Fibre patch cords hang in loops over horizontal arms in a cable frame. This part is the arm's body; 12,000 are needed a year.

- It stands forward from a vertical 2 mm steel panel and is held from behind by two 4.8 mm thread-forming screws, 16 mm long. They are 59 mm apart, one above the other, centred on the arm.
- The flat ground on the panel is 73 mm high. The panel stands 348 mm behind the frame's front, and the arm must stay inside the frame.
- Cords of 2 to 3 mm may not bend tighter than 30 mm radius.
- Load: 50 N of cords, at worst at the tip.
- An end flange is glued into the front end. It needs 12 mm of open depth and leaves a 10 mm gap in line with each screw.
- Some arms are mounted upside down.
- Dry room; hands and cords slide along it.

Round and hollow, with two screw holes along its length: that is an extruded section. The part is sawn from 6063-T6 tube with the screw ports in the profile, tumbled to take off the burrs and clear anodised. Nothing is drilled or tapped.

The diameter is 70 mm. It holds cords at 35 mm radius and fits the 73 mm of flat ground. A length of 220 mm gives the cords room side by side and ends well behind the frame's front.

Two ports of 3.8 mm stand at 29.5 mm radius, opposite each other, so the spool also works upside down. Each is open towards the middle by a 2 mm slit, and a short web ties it to the tube. Wall and port wall are both 1.5 mm, so that the metal flows evenly.

At the tip, 50 N makes 11 N m. The tube sees about 2 MPa. The upper screw pulls with at most 11,000 / 64.5 = 170 N, and has 14 mm of port to hold in.

The model, in FreeCAD:

```python
"""Spool. Extruded tube with two screw ports; its radius keeps the cords at 35 or more. Z runs forward from the panel, and Y is up."""

import FreeCAD as App
import Part
from FreeCAD import Vector

SPOOL_D, SPOOL_WALL, SPOOL_L, PORT_R, PORT_D, PORT_SLIT = 70, 1.5, 220, 29.5, 3.8, 2

RIB_L = SPOOL_D / 2 - PORT_R - 1
rib_y = PORT_R + RIB_L / 2
slit_y = PORT_R - PORT_D / 2

tube = Part.makeCylinder(SPOOL_D / 2, SPOOL_L).cut(
    Part.makeCylinder(SPOOL_D / 2 - SPOOL_WALL, SPOOL_L)
)
ports = [
    Part.makeCylinder(PORT_D / 2 + SPOOL_WALL, SPOOL_L, Vector(0, y, 0))
    for y in (PORT_R, -PORT_R)
]
ribs = [
    Part.makeBox(3, RIB_L, SPOOL_L, Vector(-3 / 2, y - RIB_L / 2, 0))
    for y in (rib_y, -rib_y)
]
bores = [
    Part.makeCylinder(PORT_D / 2, SPOOL_L, Vector(0, y, 0))
    for y in (PORT_R, -PORT_R)
]
slits = [
    Part.makeBox(PORT_SLIT, PORT_D, SPOOL_L, Vector(-PORT_SLIT / 2, y - PORT_D / 2, 0))
    for y in (slit_y, -slit_y)
]

result = tube.multiFuse(ribs + ports).cut(bores + slits).removeSplitter()
Part.show(result)
```
